Sample shelf and earthed electrode of a plasma chamber, 120 a year.

Datum: the chamber's axis, on the rear cap's inner face.

- It holds one 100 mm SEMI wafer, 0.525 thick with a flat of 32.5 to the front, centred 121 forward. Tweezers must get under it. Other samples weigh up to 0.5 kg.
- Its upper face lies 16.5 below the axis, 28 under the live electrode.
- It rests on a water-cooled block, 88 wide and 176 long, whose top is 21.5 below the axis. The block has M4 threads at ±37 across, 168 forward, and at ±25, 70 and 32 forward. At the cap a lip, 60 wide and 8 thick, rises above its top.
- Two pegs with M3 studs stand at ±14.5 across, 190 forward.
- With 75 W of heat and water at 20 °C, the wafer's seat stays under 50 °C after 10 minutes.
- Bore 120, mouth 212 forward; the shelf comes out that way for cleaning.
- Vacuum and oxygen plasma.

In vacuum, heat crosses mainly where metal touches metal. Through 5 mm of aluminium 75 W costs 75 × 0.005 / (167 × 0.0155) = 0.14 K, so the joint to the block is what counts. The blank is laser-cut from 6061 and then faced on both sides, because sheet as delivered is not flat enough. It is left bare, so that heat and current pass freely.

- **Six countersunk M4 holes** lie before and behind the wafer, so they clamp the joint without breaking the seat. I estimate the seat at 8 to 14 K over the block, still to be tested.
- **Pocket 101 wide, 0.4 deep:** the wafer has 0.5 of play all round and stands 0.125 proud.
- **Tweezer slot:** 16 wide, 1.5 below the pocket's floor, reaching 10 under the wafer's flat.
- **Width 108:** it passes the bore with 1.9 left at its lower corners.
- **Rear notch, 61 × 8:** it clears the block's lip by 0.5.

The part in CadQuery (millimetres):

```python
"""Lower electrode. The earthed sample shelf, which comes out through the door after the live plate. Origin: the middle of its upper front edge."""

import cadquery as cq

SIDES = (-1, 1)
CLEAR = {3: 3.4, 4: 4.5, 5: 5.5, 6: 6.6}
CASE = 500
PANEL_SET_BACK = 2
PANEL_OUT = CASE / 2 - PANEL_SET_BACK
RIM_PROUD = 8
RIM_Y = -PANEL_OUT - RIM_PROUD
CHAMBER_L = 214
CAP_Y = RIM_Y + CHAMBER_L
CAP_SPIGOT = 2
CAP_IN = CAP_Y - CAP_SPIGOT
ELECTRODE_T, ELECTRODE_FRONT = 5, RIM_Y + 18
LOWER_W = 108
LOWER_PLAY = 0.5  # to the cap and to the cooling block's lip
PEGS = [(s * 14.5, ELECTRODE_FRONT + 4) for s in SIDES]
WAFER_Y = -165
POCKET_D = 101
POCKET_DEEP = 0.4
TWEEZER_W, TWEEZER_DEEP, TWEEZER_FROM, TWEEZER_L = 16, 1.9, 4, 32  # a slot that runs 10 under the wafer's flat
COOLER_LIP_W = 60
COOLER_LIP_T = 8
LOWER_SCREWS = [(s * u, RIM_Y + y) for u, y in ((37, 44), (25, 142), (25, 180)) for s in SIDES]  # across and y


length = CAP_IN - LOWER_PLAY - ELECTRODE_FRONT
tweezer_slot = (
    cq.Workplane("XY")
    .box(TWEEZER_W, TWEEZER_L, TWEEZER_DEEP, centered=(True, False, False))
    .edges("|Z")
    .fillet(3.5)
    .translate((0, TWEEZER_FROM, -TWEEZER_DEEP))
)
plate = (
    cq.Workplane("XY")
    .moveTo(0, length / 2)
    .rect(LOWER_W, length)
    .extrude(-ELECTRODE_T)
    .edges("|Z")
    .fillet(2)
    .moveTo(0, length)
    .rect(COOLER_LIP_W + 2 * LOWER_PLAY, 2 * COOLER_LIP_T)
    .cutBlind(-ELECTRODE_T)
    .moveTo(0, WAFER_Y - ELECTRODE_FRONT)
    .circle(POCKET_D / 2)
    .cutBlind(-POCKET_DEEP)  # wafer pocket 100
    .cut(tweezer_slot)
    .pushPoints([(u, y - ELECTRODE_FRONT) for u, y in PEGS])
    .hole(3)  # M3 through
    .pushPoints([(u, y - ELECTRODE_FRONT) for u, y in LOWER_SCREWS])
    .cskHole(CLEAR[4], 2 * 1.12 * 4, 90)  # For ISO 10642 heads.
)

result = plate
```
